When a technician pulls, this part frees an optical module from its cage by lifting two spring flaps out of pockets in the case's sides. Measured from the host's stop face (x, nose negative), the case's middle (y) and its heat-sink face (z), it runs in side recesses between y 8.525 and 9.175, z 0.9 to 7.2, and may pass under the nose, whose underside is at z -1.8 from x -68.2 to a step at -60.8; over that length the recesses run down to the underside. The flap tips rest at x -29.6 over pocket floors at y 7.55 that run on to x -27.1 only as slots from z 2.7 to 5.6, and must rise past y 8.83 within 1.8 mm of travel; two 1.5 mm springs at y ±7.05, z 6.35 push back with 3.9 N each at the end, where the case also stops the part at x -49.1 against a 30 N pull on a handle moulded on ahead of the nose. Make 200,000 a year.

One strip of half-hard 304 stainless, stamped and bent in a progressive die, can do all of this. At 0.5 mm it leaves 0.1 mm of play inside the recess and 0.05 mm to the outer face.

It is a U: a bridge under the nose joins two arms, so both flaps rise together. The bridge's rear edge meets the step at x -60.8 and is the rest stop.

Each arm dips 1 mm into the pocket, then climbs to a crest at y 9.10, which clears the 8.83 needed. The tip turns in again so that it can't stub on the cage.

A lug bent in from each arm seats the spring and meets the end stop. With 15 N a side, shared by spring and stop, the 2.0 x 0.5 mm lug sees about 200 MPa at its bend, well within half-hard sheet.

Ahead of the nose the arms jog in by 0.55 mm and end in ears with two 1.6 mm holes each, which key the handle.

CAD program (CadQuery, mm):

```python
"""Latch slider."""

import math
import cadquery as cq

WIDTH, HEIGHT = 18.35, 8.5
HALF = WIDTH / 2
NOSE_X = -68.2
GAP = 0.1
CHIN_Z = -1.8
HUMP_X = (-60.8, -58, -52)
NOSE_TOP = 10
SHEET = 0.5
BEND_R = 0.5
BRIDGE_R = 0.6
ARM_HALF, ARM_Z = HALF - GAP / 2, (1, 7.1)
ARM_Y = ARM_HALF - SHEET / 2
BRIDGE_Z = CHIN_Z - GAP - SHEET
RAMP_X, RAMP_DEPTH, ARM_END, TIP_IN = -37, 1, -30, 0.3  # the tips turn in, so that they can't stub on the cage
BUMP_X, BUMP_Z = (-29.5, -28.2, -27.3), (2.8, 5.5)
JOG_X, JOG, EAR_X, EAR_Z = (-69.45, -68.6), 0.55, -73.8, 0.1
EAR_HOLE_X, EAR_HOLE_Z, EAR_HOLE_D = -72, (2.2, 5), 1.6
LUG_ROOT, LUG_CUT, LUG_Z, LUG_REACH = -46.3, 2.5, 5.1, 2.4
LUG_X = LUG_ROOT - BEND_R - SHEET
ARM_PATH = [(EAR_X, ARM_Y - JOG), (JOG_X[0], ARM_Y - JOG), (JOG_X[1], ARM_Y), (RAMP_X, ARM_Y),
            (BUMP_X[0], ARM_Y - RAMP_DEPTH), (BUMP_X[1], ARM_Y + GAP), (BUMP_X[2], ARM_Y - TIP_IN)]
ARM_OUTLINE = [(NOSE_X, EAR_Z, 0.2), (EAR_X, EAR_Z, 1), (EAR_X, ARM_Z[1], 1), (ARM_END, ARM_Z[1], 0.3), (ARM_END, BUMP_Z[1], 0.2),
               (BUMP_X[2], BUMP_Z[1], 0.2), (BUMP_X[2], BUMP_Z[0], 0.2), (ARM_END, BUMP_Z[0], 0.2), (ARM_END, ARM_Z[0], 0.3),
               (HUMP_X[0], ARM_Z[0], 0.2)]  # x, z, corner radius


def rounded(corners):
    """The face inside corners (u, v) or (u, v, radius)."""
    points = [c[:2] for c in corners]
    face = cq.Sketch().polygon(points + points[:1]).reset()
    for u, v, radius in (c for c in corners if len(c) > 2):
        face = face.vertices(cq.selectors.NearestToPointSelector((u, v, 0))).fillet(radius).reset()
    return face


def strip(path, thickness, radius):
    """The section of a bent strip along its centre line."""
    headings = [math.atan2(y1 - y0, x1 - x0) for (x0, y0), (x1, y1) in zip(path, path[1:])]
    left, right = [], []
    for (x, y), before, after in zip(path, headings[:1] + headings, headings + headings[-1:]):
        turn, middle = after - before, (before + after) / 2
        reach = thickness / 2 / math.cos(turn / 2)
        dx, dy = -reach * math.sin(middle), reach * math.cos(middle)
        a, b = (x + dx, y + dy), (x - dx, y - dy)
        if turn:  # the outside of each bend has the larger radius
            a += (radius + (thickness if turn < 0 else 0),)
            b += (radius + (thickness if turn > 0 else 0),)
        left.append(a)
        right.append(b)
    return rounded(left + right[::-1])


def make_slider():
    bend_top, inside = BRIDGE_Z + SHEET + BRIDGE_R, ARM_HALF - SHEET
    outline = (
        rounded([(NOSE_X, bend_top), *ARM_OUTLINE, (HUMP_X[0], bend_top)])
        .push([(EAR_HOLE_X, z) for z in EAR_HOLE_Z])
        .circle(EAR_HOLE_D / 2, mode="s")
        .reset()
        .push([(LUG_ROOT - LUG_CUT / 2, LUG_Z + HEIGHT / 2)])
        .rect(LUG_CUT, HEIGHT, mode="s")
        .reset()
    )
    arm = (
        cq.Workplane("XY", origin=(0, 0, BRIDGE_Z))
        .placeSketch(strip(ARM_PATH, SHEET, BEND_R))
        .extrude(NOSE_TOP)
        .intersect(cq.Workplane("XZ").placeSketch(outline).extrude(-WIDTH))
    )
    # lanced lug: spring seat and stop
    lug = (
        cq.Workplane("XY", origin=(0, 0, LUG_Z))
        .placeSketch(rounded([(LUG_ROOT + 1, ARM_HALF), (LUG_X, ARM_HALF, BEND_R + SHEET), (LUG_X, ARM_HALF - LUG_REACH), (LUG_X + SHEET, ARM_HALF - LUG_REACH),
                              (LUG_X + SHEET, inside, BEND_R), (LUG_ROOT + 1, inside)]))
        .extrude(ARM_Z[1] - LUG_Z)
    )
    # bridge
    bridge = (
        cq.Workplane("YZ", origin=(NOSE_X, 0, 0))
        .placeSketch(rounded([(0, BRIDGE_Z), (ARM_HALF, BRIDGE_Z, BRIDGE_R + SHEET), (ARM_HALF, 0), (inside, 0), (inside, BRIDGE_Z + SHEET, BRIDGE_R), (0, BRIDGE_Z + SHEET)]))
        .extrude(HUMP_X[0] - NOSE_X)
    )
    return arm.union(lug).union(bridge).mirror("XZ", union=True)


result = make_slider()
```
